Refrigerant leaves the condenser of a small freezing plant as a liquid and has to reach the filter and valve set. Both stand on the same plate, so they don't move against each other.

Everything lies in one level plane. With the datum at the condenser's outlet end, the connection starts at (0, 0) and leaves towards -y. It ends at (-65, -160), entering the valve set in the same direction. Each end sits 10 mm deep in a brazing socket bored 8.1 mm. The condenser's body fills the space where x is below -15 and y above -80, and its fan must stay unobstructed.

Allow for 28 bar. Joints inside the run are not wanted, since each could leak. Quantity: 300 a year.

The sockets ask for 8 mm tube, and copper brazes easily. With a 0.8 mm wall, 28 bar gives a hoop stress of 2.8 × 7.2 / 1.6 = 13 MPa, which soft copper carries.

The ends are offset by 65 mm, so one tube with two opposite right-angle bends does it without a joint. It runs 90 mm straight out past the condenser, crosses at y = -90 and turns back to the original direction. The crossing keeps about 6 mm from the condenser's front.

Both bends have a 20 mm radius, 2.5 times the diameter, so one bending tool serves. Between them 25 mm stays straight for the bender's clamp. The end legs keep 70 and 50 mm straight, well over the 10 mm that enters each socket. The cut length is about 208 mm.

CAD program (CadQuery, mm):

```python
"""Liquid line."""

import cadquery as cq

LIQUID_LINE = [(315, 675, 150), (315, 585, 150), (250, 585, 150), (250, 515, 150)]

points = LIQUID_LINE
diameter = 8
wall = 0.8
radius = 20

line = cq.Wire.makePolygon([cq.Vector(p) - cq.Vector(points[0]) for p in points]).fillet(radius)

result = (
    cq.Workplane("XZ")
    .circle(diameter / 2)
    .circle(diameter / 2 - wall)
    .sweep(cq.Workplane(obj=line))
)
```
